A floor robot's mops and side brush hang under their gearboxes and must pull off by hand. This shaft drives one such tool.

Heights count from the output gear's inner face, positive toward the tool.

1. The gear has a hexagonal bore, 4.96 mm across flats, from 0 to 7.9. It must sit tight and be stopped at 0.
2. A sintered bush, 5 mm bore and 8 mm outside, lies from −5.4 to −9.4 with a closed floor behind it. It guides the inner end and takes the tool's upward thrust. Between −4.5 and −0.5, the teeth of a neighbouring gear pass 3.7 mm from the shaft's axis.
3. The tool's hexagonal socket, at least 5.12 mm across flats at its mouth and about 5.03 mm at its end, starts at about 9 and ends at 13.6 on a 4 × 2 mm magnet. Only this magnet holds the tool.
4. Torque peaks at 0.75 N m.
5. The outer end gets wet.
6. 180,000 a year are needed, and machining is not available.

The magnet decides the steel: the end must attract it and still resist water. Ferritic stainless 430 does both, while the common austenitic grades hardly attract a magnet.

Cold heading forms the whole shape from wire without machining. One hexagon, 5 mm across flats and 13.6 mm long, serves gear and tool alike. It is 0.04 mm over the gear's bore, so it presses in, and about 0.03 mm or more under the tool's tapered socket, so the tool slides off. Taken as a 5 mm round bar, it sees 16 × 750 / (π × 5³) = 31 MPa in torsion at the peak, which is low for this steel.

A collar, 6.4 mm across and 5.3 mm long, clears the neighbouring gear by 0.5 mm and does two jobs. One face stops the gear, and the other bears on the bush with 0.1 mm of play. The 4.96 mm journal behind it is 3.8 mm long and ends 0.3 mm short of the floor, so thrust never reaches its tip.

The model, in OpenSCAD:

```openscad
// Spindle. A hexagon under a collar, which bears on the bush that its journal runs in; the origin lies under the collar, at the gear's inner face, and +z points down to the tool.

$fn = 96;

eps = 0.01;

HEX = 5;
SPINDLE_L = 13.6;
SPINDLE_COLLAR = [6.4, 5.3];
SPINDLE_BUSH = [5, 8, 4];
SPINDLE_JOURNAL = [SPINDLE_BUSH[0] - 0.04, SPINDLE_BUSH[2] - 0.2];

module hexagon(flats) {
    circle(r = flats / sqrt(3), $fn = 6);
}

module spindle() {
    // collar
    translate([0, 0, -SPINDLE_COLLAR[1]])
        cylinder(d = SPINDLE_COLLAR[0], h = SPINDLE_COLLAR[1]);

    // journal
    translate([0, 0, -SPINDLE_COLLAR[1] - SPINDLE_JOURNAL[1]])
        cylinder(d = SPINDLE_JOURNAL[0], h = SPINDLE_JOURNAL[1] + eps);

    // hexagon
    translate([0, 0, -eps])
        linear_extrude(SPINDLE_L + eps)
            hexagon(HEX);
}

spindle();
```
